Please draw the rear shell of a toy robot's head, which closes it. Datum: the seam plane with the front shell, at mid-width; heights from the deck.

The front shell's skull is 117 mm wide and spans heights 22 to 101. Below it a neck, 74 mm wide and 76 mm in its lowest 6 mm, stands on the deck; above it a crest, 65 mm wide, rises to 104.8 at the seam. The shell has four 5.8 mm bosses that end 7 mm in front of the seam, at (±37, 91.5) and (±30.5, 41), for 2.9 mm screws from behind. Ear flanges, 48 mm across and 1.5 mm thick, sit 50.6 mm out at height 60, half in each shell. Three 4 mm sprung pins lie in the seam: two level at 82.5, one upright 41 mm to the left. A 45 mm ball drops in from the top through a tube, 49.6 mm outside at its top and 51.5 mm at its foot, whose flange holds the neck down 2.3 mm up.

A child may lift the head with 90 N. The deck ends 31 mm behind the seam. Yearly need: 100,000.

Closing the head and holding it down are the two jobs. Screw columns run through this shell and 8.5 mm past the seam. Each ends in a 6 mm socket, 1.5 mm deep, that slips over a front boss. The four sockets line the shells up before any screw goes in, and the heads disappear into deep wells at the back.

At the seam, ribs carry the second halves of the pins' bearings and of the ears' grooves. They all open toward the front, so this ABS shell moulds with a straight pull and no slides.

A 2 mm floor in the neck lies under the tube's flange and passes a lift of 90 N to it. At the top, a collar surrounds the 47 mm opening and gives the ball's mouth a thick rim. The back is 31 mm deep, to end level with the deck, and has a squarer raised panel of 112 x 60 mm.

The model, in CadQuery:

```python
"""Head back. X runs across and Y up, with the deck at Y = 105; Z runs from the seam toward the face."""

import math
import cadquery as cq

WALL = 2.0
DRAFT, LEAST = 1.0, 0.55  # degrees: outside faces; ribs and bores
PLAY = 0.4  # on the diameter of a journal
FLOAT = 0.15  # under a turning flange
LARGE = (2.9, 2.35, 5.8, 3.2, 6.4)
DECK = 105
PIN_D = 4
PIN_COLLAR, PIN_SPRING, PIN_SEAT, PIN_END, PIN_RIB = 7, 8.2, 15.2, 18.2, 1.5
PIN_LEAD = (0.8, 1.3)  # a slope on each of its two ribs squeezes the spring as the pin is pressed in
WHEEL_VALLEY = 7.9
WHEEL_PIN = 2.55
STEM_D = 9
CLIP_NECK = 20
HEAD_Z = 166.5
HEAD_W = 117
HEAD_H = 79
HEAD_R = 26.5
BACK, CREST_W, CROWN = 31, 65, 209.8
NECK_W, NECK_D, NECK_R = 74, 56, 21
HEAD_SCREWS, HEAD_SEAT = [(k * x, z) for k in (-1, 1) for x, z in ((37, 196.5), (30.5, 146))], 7
EYE_Z = 165
EAR_D, EAR_IN, EAR_OUT = 45, 50.6, 63.5
BALL_D, BALL_Z, BALL_WAY, GATE_Z = 45, 197.5, 47, 187.5
GATE_X = math.sqrt((BALL_D / 2 + PIN_D / 2) ** 2 - (BALL_Z - GATE_Z) ** 2) - PIN_D / 2
CLIP_PIN_X = -(EAR_OUT + FLOAT - CLIP_NECK - WHEEL_PIN)


def polar(r, angle, at=(0, 0)):
    return at[0] + r * math.cos(math.radians(angle)), at[1] + r * math.sin(math.radians(angle))


def belt(plane, circles):
    """The outline that runs anticlockwise round circles (x, y, r)."""
    runs = []
    for (x, y, r), (u, v, s) in zip(circles, circles[1:] + circles[:1]):
        normal = math.degrees(math.atan2(v - y, u - x) - math.acos((r - s) / math.hypot(u - x, v - y)))
        runs.append((polar(r, normal, (x, y)), polar(s, normal, (u, v)), normal))
    wire = cq.Workplane(plane).moveTo(*runs[-1][1])
    for (x, y, r), before, after in zip(circles, runs[-1:] + runs, runs):
        sweep_angle = (after[2] - before[2]) % 360
        wire = wire.threePointArc(polar(r, before[2] + sweep_angle / 2, (x, y)), after[0]).lineTo(*after[1])
    return wire.close()


def rounded_block(w, h, r, depth, angle, edge, grow=0):
    """A rounded rectangle at the seam, narrowing toward the back; edge rounds the far end."""
    sketch = cq.Sketch().rect(w + 2 * grow, h + 2 * grow).vertices().fillet(r + grow)
    return (
        cq.Workplane("XY", origin=(0, HEAD_Z, 0))
        .placeSketch(sketch)
        .extrude(-depth, taper=angle)
        .faces("<Z")
        .edges()
        .fillet(edge)
    )


def rib(x0, x1, y0, y1, tip, root):
    """A rib that has the given size at its tip, and thickens toward its root."""
    spread = 2 * (tip - root) * math.tan(math.radians(LEAST))
    return (
        cq.Workplane("XY", origin=((x0 + x1) / 2, (y0 + y1) / 2, root))
        .rect(abs(x1 - x0) + spread, abs(y1 - y0) + spread)
        .extrude(tip - root, taper=LEAST)
    )


def posts(d, spots, tip, root):
    """Round posts that have diameter d at the tip, and thicken toward the root."""
    spread = (tip - root) * math.tan(math.radians(LEAST))
    return (
        cq.Workplane("XY", origin=(0, 0, root))
        .pushPoints(spots)
        .circle(d / 2 + spread)
        .extrude(tip - root, taper=LEAST)
    )


def pin_ribs(root):
    """For a sprung pin along X, two ribs with half bearings; the piece opposite has the other halves."""
    tip = -0.05
    slope, high = PIN_LEAD
    mouth = [(PIN_COLLAR - slope, tip), (PIN_COLLAR, tip - high), (PIN_SEAT, tip - high), (PIN_SEAT + slope, tip)]
    return (
        rib(PIN_COLLAR - PIN_RIB, PIN_COLLAR - 0.03, -3.2, 3.2, tip, root)
        .union(rib(PIN_SEAT + 0.03, PIN_SEAT + PIN_RIB, -3.2, 3.2, tip, root))
        # a web keeps tall ribs from spreading under the spring
        .union(rib(PIN_COLLAR - 0.5, PIN_SEAT + 0.5, -0.7, 0.7, -3.3, root))
        .cut(cq.Workplane("XZ").polyline(mouth).close().extrude(4, both=True))
        .cut(cq.Workplane("YZ").circle((PIN_D + PLAY) / 2).extrude(PIN_SPRING, both=True))
        .cut(cq.Workplane("YZ").circle(1.2).extrude(PIN_END, both=True))
    )


HEAD_PINS = [(CLIP_PIN_X, EYE_Z - WHEEL_VALLEY, -90), (GATE_X, GATE_Z, 0), (-GATE_X, GATE_Z, 180)]
CREST = [(21, 190, 3.5), (11, CROWN - 14.3, 14), (-6, CROWN - 3.35, 3.5), (-6, 191.1, 3.5)]  # depth, height and radius of the crest's bends
NAPE = (112, 60, 11)  # the squarer back of the head
COLLAR = [(0, 190), (27.7, 190), (27.3, CROWN - 1.2), (0, CROWN - 0.1)]  # round the ball's mouth
COLLAR_ROOM = [(0, 192), (25.6565, 192), (25.3411, 206.6656), (0, 207.5286)]  # the collar less its wall


def collar(corners, r):
    return cq.Workplane("XY").polyline(corners).close().revolve(360, (0, 0, 0), (0, 1, 0)).edges("%CIRCLE").edges(">Y").fillet(r)


def crest(grow=0):
    """The raised band that runs from the back of the head over the crown."""
    side_view = cq.Plane(origin=(0, 0, 0), xDir=(0, 0, -1), normal=(1, 0, 0))
    flanks = cq.Workplane("XY", origin=(0, 195, 0)).rect(CREST_W + 2 * grow, 50).extrude(-40, taper=DRAFT)
    band = belt(side_view, [(x, y, r + grow) for x, y, r in CREST]).extrude(40, both=True).intersect(flanks)
    if not grow:
        band = band.faces("<X or >X").edges("not >Z").fillet(1.8)
    return band


def neck(grow=0, top=140):
    bottom = DECK - min(grow, 0)
    return (
        cq.Workplane("XY", origin=(0, (bottom + top) / 2, 0))
        .rect(NECK_W + 2 * grow, top - bottom)
        .extrude(-(NECK_D / 2 + grow), taper=LEAST)
        .faces("<Z")
        .edges("|Y")
        .fillet(NECK_R + grow)
    )


def make_room(depth):
    """The room, less all that stands in it."""
    room = (
        rounded_block(HEAD_W, HEAD_H, HEAD_R, BACK - 1 - WALL, 2, 21 - 2.6, -WALL)
        .union(crest(-WALL))
        .union(neck(-WALL))
        .union(rounded_block(*NAPE, BACK - WALL, DRAFT, 3, -WALL))
        .union(collar(COLLAR_ROOM, 0.5))
    )
    ribs = pin_ribs(depth - 4)
    for x, y, way in HEAD_PINS:
        room = room.cut(ribs.rotate((0, 0, 0), (0, 0, 1), way).translate((x, y, 0)))
    for k in (-1, 1):
        room = room.cut(rib(k * (EAR_IN - 1.6), k * (EAR_IN - 0.3), EYE_Z - 14, EYE_Z + 14, -0.05, depth))
        room = room.cut(rib(k * (EAR_IN - 1), k * HEAD_W / 2, EYE_Z - 0.8, EYE_Z + 0.8, -(EAR_D / 2 + 0.4), depth))
        for z in (EYE_Z - 10, EYE_Z + 10):
            room = room.cut(rib(k * (EAR_IN + 1.8), k * HEAD_W / 2, z - 0.6, z + 0.6, -17, depth))
        room = room.cut(rib(k * (GATE_X + PIN_SEAT + 0.1), k * (GATE_X + PIN_SEAT + 1.4), GATE_Z + 3, GATE_Z + 6, -0.5, depth))
    return room.cut(posts(LARGE[4] + 2.8, HEAD_SCREWS, 0, depth))


def make_head_back():
    front = cq.Workplane("XY").box(80, 40, 40, centered=(True, False, False)).translate((0, 180, 0))
    back = (
        rounded_block(HEAD_W, HEAD_H, HEAD_R, BACK - 1, 2, 21)
        .union(rounded_block(*NAPE, BACK, DRAFT, 5))
        .union(collar(COLLAR, 2.5).cut(front))
        .union(crest())
        .union(neck())
        .union(neck(1, DECK + 6))
        .cut(make_room(1 - BACK))
    )

    # the ball's mouth, and the opening in the deck
    back = back.cut(cq.Workplane("XZ", origin=(0, 200, 0)).circle(BALL_WAY / 2).extrude(-20))
    deck_way = (
        cq.Workplane("XZ", origin=(0, DECK - 1, 0))
        .rect(67.6, 21)
        .extrude(-(WALL + 1.5))
        .edges("|Y")
        .fillet(1.5)
        .union(cq.Workplane("XZ", origin=(0, DECK - 1, 0)).circle((BALL_WAY + 2.6) / 2).extrude(-(WALL + 1.5)))
    )
    back = back.cut(deck_way)

    # the ears' recesses, and the way for the stem
    for k in (-1, 1):
        back = back.cut(
            cq.Workplane("YZ", origin=(k * EAR_IN, EYE_Z, 0)).circle((EAR_D + 0.4) / 2).extrude(k * (HEAD_W - EAR_IN))
        )
    back = back.cut(cq.Workplane("YZ", origin=(-(EAR_IN - 3), EYE_Z, 0)).circle((STEM_D + 4.2) / 2).extrude(-3))

    # screw posts, with wells for the screw heads and clearance holes in their floors
    top, seat = HEAD_SEAT + 1.5, HEAD_SEAT - WALL
    back = back.union(
        cq.Workplane("XY").pushPoints(HEAD_SCREWS).circle((LARGE[4] + 2.8) / 2).extrude(top, taper=LEAST)
    )
    back = back.cut(
        cq.Workplane("XY", origin=(0, 0, top)).pushPoints(HEAD_SCREWS).circle((LARGE[2] + 0.2) / 2).extrude(-1.5, taper=2)
    )
    back = back.cut(posts(LARGE[4], HEAD_SCREWS, seat, -BACK))
    return back.cut(
        cq.Workplane("XY", origin=(0, 0, seat)).pushPoints(HEAD_SCREWS).circle(LARGE[3] / 2).extrude(3, taper=LEAST)
    )


result = make_head_back()
```
